- Closes the belt drive on the right side of a robot's upper arm against coolant and dust, IP65.
- Datum: the arm's lower joint axis; y rearward, z up the arm, x −102 the arm's machined face; mm.
- Face outline, drawn round circles (y, z, radius): (0, 350, 68), (30, 240, 62), (60, 185, 32), (15, 178, 25), with a hollow of 150 about (−161, 193) in front. The land is 11 wide.
- M4 threads: (−60, 364), (−27, 272), (0, 167), (79, 168), (79, 280), (42, 396).
- Between them: a 2 mm foam gasket that works at 1.3.
- Inside: pulleys at (0, 350) and (43, 199). The upper one is Ø56 to x −118, with a Ø25 hub to x −126.
- Nothing may pass x −170.
- Taken off for belt service. 800 a year.

A deep shell with a curved outline, 800 times a year, suits injection moulding. ABS is tough enough for a cover that carries no load.

It is 35 mm high with a 2.8 mm wall. On its gasket the inside lies at x −135.5, 9.5 mm clear of the pulley's hub, and the outside at −138.3. The sides stand almost straight for 7 mm, so the rim sits fully on the land. Above that they lean inward, which frees the part from the mould.

ABS creeps under a screw, and then the seal slackens. So each screw hole is sized 6.0 to 6.1 mm for a pressed-in 6.2 mm brass sleeve. The sleeve takes the clamp and stops the cover where the foam is 1.3 mm thick. The plastic under its head is 4 mm thick. The screws sit in pockets 15 mm wide, below the surface, with walls that taper 1.35°. The gate is at the rim.

CAD program (CadQuery, mm):

```python
"""Right arm cover."""

import math
import cadquery as cq

UPPER_ARM = 350  # from the arm's lower joint axis to its upper one
DRAFT = math.tan(math.radians(1.2))  # the screw pockets widen outward, to draw from the mould along x
ARM_RIM = [(0, UPPER_ARM, 68), (-161, 193, -150), (15, 178, 25), (60, 185, 32), (30, 240, 62)]
FOAM_SQUEEZED = 1.3
COVER_WALL, COVER_SEAT = 2.8, 4
LIMITER = (4.8, 6.2, COVER_SEAT + FOAM_SQUEEZED)  # bore (ISO 273 coarse), outside, length under its head: a screw clamps this sleeve, which sets the foam's squeeze
LIMITER_HOLE = (LIMITER[1] - 0.2, LIMITER[1] - 0.1)  # at its narrow and its wide end; the sleeve's knurl bites into it
ARM_FACE = [(0, UPPER_ARM, 49), (-152, 201, -149), (40, 196, 27), (48, 200, 27), (20, 245, 54)]
ARM_LEVELS = [(0, 0), (7, 0.02), (17, 0.42), (35, 1)]
ARM_SCREWS = [(-60, 364), (-27, 272), (0, 167), (79, 168), (79, 280), (42, 396)]
ARM_POCKET = 7.5


def inset(circles, by):
    return [(u, v, r - by) for u, v, r in circles]


def string(circles):
    """Start, middle and end of each arc of a string drawn counter-clockwise round the circles."""
    leaves = [math.atan2(b[1] - a[1], b[0] - a[0]) - math.acos((a[2] - b[2]) / math.dist(a[:2], b[:2])) for a, b in zip(circles, circles[1:] + circles[:1])]
    arcs = []
    for (u, v, r), start, end in zip(circles, leaves[-1:] + leaves[:-1], leaves):
        sweep = (end - start) % math.tau if r > 0 else -((start - end) % math.tau)
        arcs.append([(u + r * math.cos(start + sweep * t), v + r * math.sin(start + sweep * t)) for t in (0, 0.5, 1)])
    return arcs


def outline(circles, level):
    first, *others = string(circles)
    wire = cq.Workplane("YZ", origin=(level, 0, 0)).moveTo(*first[0]).threePointArc(first[1], first[2])
    for start, middle, end in others:
        wire = wire.lineTo(*start).threePointArc(middle, end)
    return wire.close().val()


def stack(levels):
    """A solid ruled through outlines, each given as (level, circles)."""
    return cq.Workplane(obj=cq.Solid.makeLoft([outline(circles, level) for level, circles in levels], True))


def turned(spot, profile):
    """A solid of revolution about a screw's axis, along x; the profile is (radius, level) corners."""
    return (
        cq.Workplane("XY", origin=(0, *spot))
        .polyline([(level, r) for r, level in profile])
        .close()
        .revolve(360, (0, 0, 0), (1, 0, 0))
    )


def cover_levels(wall=0):
    """The cover's outlines from its rim outward, or those of the room inside it."""
    levels = [(x, [tuple(a + (b - a) * share for a, b in zip(p, q)) for p, q in zip(ARM_RIM, ARM_FACE)]) for x, share in ARM_LEVELS]
    height, face = levels.pop()
    if wall:
        return [(x, inset(circles, wall * (1.15 if x else 1))) for x, circles in levels] + [(height - wall, inset(face, wall * 0.6))]
    return levels + [(height - 1.5, inset(face, -0.8)), (height - 0.4, inset(face, 0.2)), (height, inset(face, 1.5))]


def cover_outside():
    """A cover as one solid, its rim on x = 0, with the pockets of its screws."""
    top = ARM_LEVELS[-1][0] + 1
    outside = stack(cover_levels())
    for spot in ARM_SCREWS:
        outside = outside.cut(turned(spot, [(0, -1), (LIMITER_HOLE[0] / 2, -1), (LIMITER_HOLE[1] / 2, COVER_SEAT), (ARM_POCKET, COVER_SEAT),
                                            (ARM_POCKET + top * DRAFT, top), (0, top)]))
    return outside


def cover_room():
    top, boss = ARM_LEVELS[-1][0], ARM_POCKET + COVER_WALL - 0.6
    room = stack(cover_levels(COVER_WALL))
    for spot in ARM_SCREWS:
        room = room.cut(turned(spot, [(0, -1), (boss, -1), (boss + top * DRAFT, top), (0, top)]))
    return room


result = cover_outside().cut(cover_room()).mirror("YZ")
```
